This is the body of a brake's electromagnet, 20,000 a year. Depths are from its front face, angles from the lead.

- Armature in front: 52 across, 0.15 mm away when new. The magnet must overcome 150 N of springs.
- Six springs, 4.5 across, 12.15 long as fitted, push on the armature. Keep clear of 60°, 180° and 300°.
- There, at radius 22.3, M3 screws enter from both ends: brake plate in front, housing behind.
- Housing: the body rests on its rear wall, 23 mm back. The last 2 mm are bored 52.00 and must centre it; ahead of a 0.6 mm lead-in the bore is at least 52.7.
- Coil: 1,720 turns of 0.21 mm wire on a bobbin with 1 mm walls.
- The brake lead's end, 7 across, already stands in from the side at 0°, 6.5 mm deep, to radius 21.6. The body and housing slide together past it. Two cores, each 1.2 across, run from this end to the coil and are joined to it beforehand.
- An 8 mm shaft runs through.

Pull comes from pole area. The inner pole, 24 across with a 9 mm bore, has 389 mm², and the outer ring about 750. 150 N then needs about 0.8 T in the inner pole, which leaves room before the iron saturates.

The coil room lies between 24 and 39 across and is 18.5 deep, with 4.5 mm of iron behind it. Room, wire slot and outline all open toward the front, so soft iron powder can be pressed to shape and sintered.

The pressed outside is 52.2. Only the last 3.5 mm are turned, to 51.96 with a 0.5 chamfer, to find the housing's seat. The front face is ground, since it sets the gap.

Six pockets, 4.8 across and 12 deep, hold the springs between the screws. Three drilled holes are tapped from both ends. A groove 8 wide, outside radius 19.5, runs the full length and passes over the lead's end with 2.1 mm to spare. The lead's 1.2 mm cores need that room, since they turn forward there to reach the coil. A groove that stopped at radius 21.5 would clear the lead's end by 0.1 mm, which is 1.1 mm too little for the cores: the iron behind the coil room would crush them as the body slides in. At 19.5 the groove's floor is level with the coil room's wall; the wire slot has already taken the outer ring away there, so the pull hardly changes.

The model, in CadQuery:

```python
"""Magnet body."""

import cadquery as cq

SLIP = 0.04  # off a spigot's diameter
LEAD_IN = 0.3
PITCH = {2: 0.4, 2.5: 0.45, 3: 0.5}
MAGNET_BODY_OD, MAGNET_BODY_ID, MAGNET_BODY_L, SINTERED_OD, MAGNET_PILOT_L, MAGNET_PILOT_LEAD = 52, 9, 23, 52.2, 3.5, 0.5
POLE_D, COIL_ROOM_D, COIL_ROOM_L, LEAD_SLOT, LEAD_GROOVE_AT = 24, 39, 18.5, 8, 19.5
BRAKE_R, BRAKE_SCREW_ANGLE, BRAKE_THREAD, SPRING_R = 22.3, 60, 7.5, 22.7
SPRINGS = 6
SPRING_POCKET_D = 4.8
SPRING_POCKET_L = 12


def half_section(points):
    """The sketch of a round piece, from its corners as (diameter, z)."""
    return cq.Workplane("XZ").polyline([(d / 2, z) for d, z in points]).close()


def ring(outside, inside, length):
    return cq.Workplane("XY").circle(outside / 2).circle(inside / 2).extrude(length)


def magnet_pilot():
    """Corners of the turned pilot that centres the brake in its housing, from the rear face."""
    d, root = MAGNET_BODY_OD - SLIP, MAGNET_BODY_L - MAGNET_PILOT_L
    return [(d - 2 * MAGNET_PILOT_LEAD, MAGNET_BODY_L), (d, MAGNET_BODY_L - MAGNET_PILOT_LEAD), (d, root), (SINTERED_OD, root - LEAD_IN)]


def round_holes(z, radius, count, start_angle, diameter, depth):
    """Holes on a circle about the axis, from z; a negative depth runs down."""
    return (
        cq.Workplane("XY", origin=(0, 0, z))
        .polarArray(radius, start_angle, 360, count)
        .circle(diameter / 2)
        .extrude(depth)
    )


# the coil's wires leave here, and their slack lies here
lead_slot = cq.Workplane("XY", origin=(BRAKE_R, 0, 0)).box(10, LEAD_SLOT, COIL_ROOM_L, centered=(True, True, False))
# this groove passes over the lead's end and its cores as the brake slides into its housing
lead_groove = cq.Workplane("XY", origin=(LEAD_GROOVE_AT, 0, 0)).box(10, LEAD_SLOT, MAGNET_BODY_L, centered=(False, True, False))

result = (
    half_section([(MAGNET_BODY_ID, 0), (MAGNET_BODY_ID, MAGNET_BODY_L), *magnet_pilot(), (SINTERED_OD, 0)])
    .revolve(360, (0, 0), (0, 1))
    .cut(ring(COIL_ROOM_D, POLE_D, COIL_ROOM_L))
    .cut(lead_slot)
    .cut(lead_groove)
    .cut(round_holes(0, SPRING_R, SPRINGS, 180 / SPRINGS, SPRING_POCKET_D, SPRING_POCKET_L))
    .cut(round_holes(0, BRAKE_R, 3, BRAKE_SCREW_ANGLE, 3 - PITCH[3], MAGNET_BODY_L))
    .cut(round_holes(0, BRAKE_R, 3, BRAKE_SCREW_ANGLE, 3, BRAKE_THREAD))
    .cut(round_holes(MAGNET_BODY_L, BRAKE_R, 3, BRAKE_SCREW_ANGLE, 3, -BRAKE_THREAD))
)
```
